A floor robot's charging socket needs a mount on the chassis plate, beside a wheel opening. Take the socket's horizontal centreline as datum. The plate's top is 47 mm below it, and the plate is 6 mm thick with a slot of 16.5 × 6.5 mm under the centreline. The socket's body is 76.6 mm wide and 70.6 mm high, with 6.3 mm corners, and passes through the mount. Its two ears, with 4.5 mm holes 46 mm to each side at centreline height, rest on the mount's outer face, 3 mm outboard of the slot's middle. The wheel opening begins 8 mm inboard of the slot's middle and must stay free, since the wheel drops out there. A misplaced dock plug pushes the socket inward with 300 N. The hall is dry, and 1,000 are needed a year.

The push arrives 47 mm above the plate, so this is a small upright bracket in bending. I cut it from 6 mm S235, which welds to the chassis plate and is painted with it.

The shape is a cradle 104 mm wide, open at the top. It ends 8 mm above the centreline, because metal above the ears would carry nothing. The opening leaves 0.3 mm round the socket, enough for paint. Each upright is 13.4 mm wide. It takes 150 N at the ear, 29.3 mm above the start of the corner radius: 150 × 29.3/80.4 = 55 MPa. A misplaced plug may put the whole push on one ear; that doubles it to 109 MPa, still under half of this steel's yield.

The ears press on the outer face, so the screws only hold the socket in place. They go into two tapped M4 holes. A 16 × 5 mm tab drops into the slot and sets the position for welding. At 6 mm thick the lug stays 5 mm clear of the wheel opening.

The part in OpenSCAD (millimetres):

```openscad
// Socket lug, drawn lying flat: y is up from the socket's centreline, and z points outboard. PAN_Z and SOCKET_Z are heights above the floor.

$fn = 96;

SIDES = [1, -1];  // right then left, or front then rear
PAN_Z = 24;
PLATE_T = 6;
PAN_TOP = PAN_Z + PLATE_T;
TAB_W = 16;
TAB_H = 5;
SOCKET_W = 72;
SOCKET_H = 66;
SOCKET_Z = 77;
SOCKET_CORNER = 4;
SOCKET_EARS = [104, 16];
SOCKET_SCREWS = [for (s = SIDES) [s * 46, 0]];
SOCKET_GIRTH = [SOCKET_W + 4.6, SOCKET_H + 4.6, SOCKET_CORNER + 2.3];  // at the ears, where it lies in its lug
CRADLE_PLAY = 0.3;
TIP_R = 2;
eps = 0.01;

module rounded_rectangle(width, height, r) {
    offset(r = r)
        square([width - 2 * r, height - 2 * r], center = true);
}

// what rounding takes off the top of an arm, centred on x = 0
module tip_waste(width, top) {
    difference() {
        translate([-width / 2 - eps, top - TIP_R])
            square([width + 2 * eps, TIP_R + eps]);
        hull()
            for (s = SIDES)
                translate([s * (width / 2 - TIP_R), top - TIP_R])
                    circle(TIP_R);
    }
}

module blank() {
    cradle_w = SOCKET_GIRTH[0] + 2 * CRADLE_PLAY;
    cradle_h = SOCKET_GIRTH[1] + 2 * CRADLE_PLAY;
    arm_w = (SOCKET_EARS[0] - cradle_w) / 2;
    bottom = PAN_TOP - SOCKET_Z;
    top = SOCKET_EARS[1] / 2;

    difference() {
        union() {
            translate([-SOCKET_EARS[0] / 2, bottom])
                square([SOCKET_EARS[0], top - bottom]);
            translate([-TAB_W / 2, bottom - TAB_H])
                square([TAB_W, TAB_H + eps]);
        }
        rounded_rectangle(cradle_w, cradle_h, SOCKET_GIRTH[2]);
        for (s = SIDES)
            translate([s * (cradle_w + arm_w) / 2, 0])
                tip_waste(arm_w, top);
    }
}

module socket_lug() {  // a cradle beside the wheel well, which leaves the wheel its way out
    linear_extrude(PLATE_T)
        difference() {
            blank();
            for (p = SOCKET_SCREWS)
                translate(p)
                    circle(4 / 2);
        }
}

socket_lug();
```
